We need the pivot on which a small figure's forearm turns. The upper arm is a pair of plastic plates, each 2 mm thick, with 10 mm between them. Both have a 6 mm reamed hole on the elbow's axis. Between the plates sits the forearm's brass bush, reamed to 6 mm, which swings through 76° each time the hand pulls.

An M4 bolt runs along the axis, with its head on one plate's outer face and its nut on the other's. It has to be fully tight, yet the forearm must stay free. A knock on the hand can load the pivot with 300 N across its axis. The figure lands in damp grass, and nobody will oil it. Quantity: 100 a year.

A bolt that is fully tight would squeeze the plates onto the forearm unless something stiff carries the clamping force. So the pivot is a hollow pin, 14 mm long: exactly 2 + 10 + 2 mm. Bolt head and nut close on its ends and can't squeeze the plates together.

It is turned from 303 stainless steel, which cuts well, resists damp and runs dry against brass. The outside is 5.95 mm, for 0.05 mm of running play in the bush. The 4.1 mm bore just passes the bolt and leaves a wall of 0.9 mm.

At 300 N in the middle of the 12 mm between plate centres, the bending moment is 0.9 N m. The tube's section modulus is 16 mm³, so the stress is 56 MPa, which is low for this steel.

The outer edges have 0.3 mm chamfers to lead the pin through plates and bush. The bore's edges get only 0.1 mm, to save the end faces that take the clamping force.

CAD program (OpenSCAD, mm):

```openscad
// Elbow pin.

$fn = 96;

ACETAL = 2;
ARM_GAP = 10;
PIN_D = 5.95;
PIN_BORE = 4.1;
PIN_MOUTH = 0.1;
EDGE = 0.3;

module sleeve(bore, diameter, length, mouth, edge = EDGE) {
    ri = bore / 2;
    ro = diameter / 2;
    rotate_extrude()
        polygon([
            [ri + mouth, 0],
            [ro - edge, 0],
            [ro, edge],
            [ro, length - edge],
            [ro - edge, length],
            [ri + mouth, length],
            [ri, length - mouth],
            [ri, mouth]
        ]);
}

sleeve(PIN_BORE, PIN_D, ARM_GAP + 2 * ACETAL, PIN_MOUTH);
```
